- Guides the free end of a sliding rack rod in a valve actuator, beyond the pinion. A longer bush guides the rod on the pinion's other side.
- Positions run along the rod from the pinion's axis. The aluminium housing has a 25 mm seat from 29 mm to a shoulder at 43 mm.
- The part can only come in from the far end, through a 25.5 mm bore that the gear space interrupts.
- Rod: nitrided steel, 21.94 mm, toothed toward the pinion. With the valve shut, its full diameter ends at 41 mm; it then slides 56.7 mm further in.
- Load: a closing stall at 7 bar puts 3.25 kN on the teeth, 8 mm off the rod's axis, and 1.18 kN across the rod. With the other bush's middle at -64 mm, this part takes (1.18 × 64 + 3.25 × 8)/100 = 1.0 kN.
- 80 °C; 200,000 cycles; 600 a year.

- **Fit on the rod:** the bore is turned to 22.05 mm and closes to about 22.00 when pressed in. The rod then has 0.06 mm of play, so it slides freely and can move only 0.03 mm from the pinion.
- **Length:** 14 mm fills the seat up to its shoulder. With the valve shut, the rod still covers 12 mm of it, so the stall load gives 1,000/(22 × 12) = 3.8 MPa.
- **Material:** CuSn12 bronze, a bearing metal for the hard steel rod. The aluminium housing would wear under it.
- **Outside:** 25.05 mm grips the 25 mm seat by 0.05 mm, yet passes the 25.5 mm bore freely.
- **Chamfers:** 0.7 mm on both outer edges. The bush can lie 0.23 mm off centre on its way in, and the chamfer still finds the seat. Either end can go first.
- **Process:** turned as a plain sleeve with a 1.5 mm wall.

CAD program (FreeCAD, mm):

```python
"""Tail bush. z runs along the rod; z = 0 is the bush's end at 29 mm from the pinion's axis."""

import FreeCAD as App
import Part
from FreeCAD import Vector

ROD_D = 22
TAIL_D = 25
TAIL_L = 14
BUSH_FIT = 0.05


def turned(*points):
    """A profile of (radius, z), revolved about z."""
    corners = [Vector(r, 0, z) for r, z in points]
    profile = Part.Face(Part.makePolygon(corners + corners[:1]))
    return profile.revolve(Vector(0, 0, 0), Vector(0, 0, 1), 360)


bore = ROD_D + BUSH_FIT
d = TAIL_D + BUSH_FIT
length = TAIL_L
edge = 0.7

result = turned((bore / 2, 0), (d / 2 - edge, 0), (d / 2, edge), (d / 2, length - edge), (d / 2 - edge, length), (bore / 2, length))
Part.show(result)
```
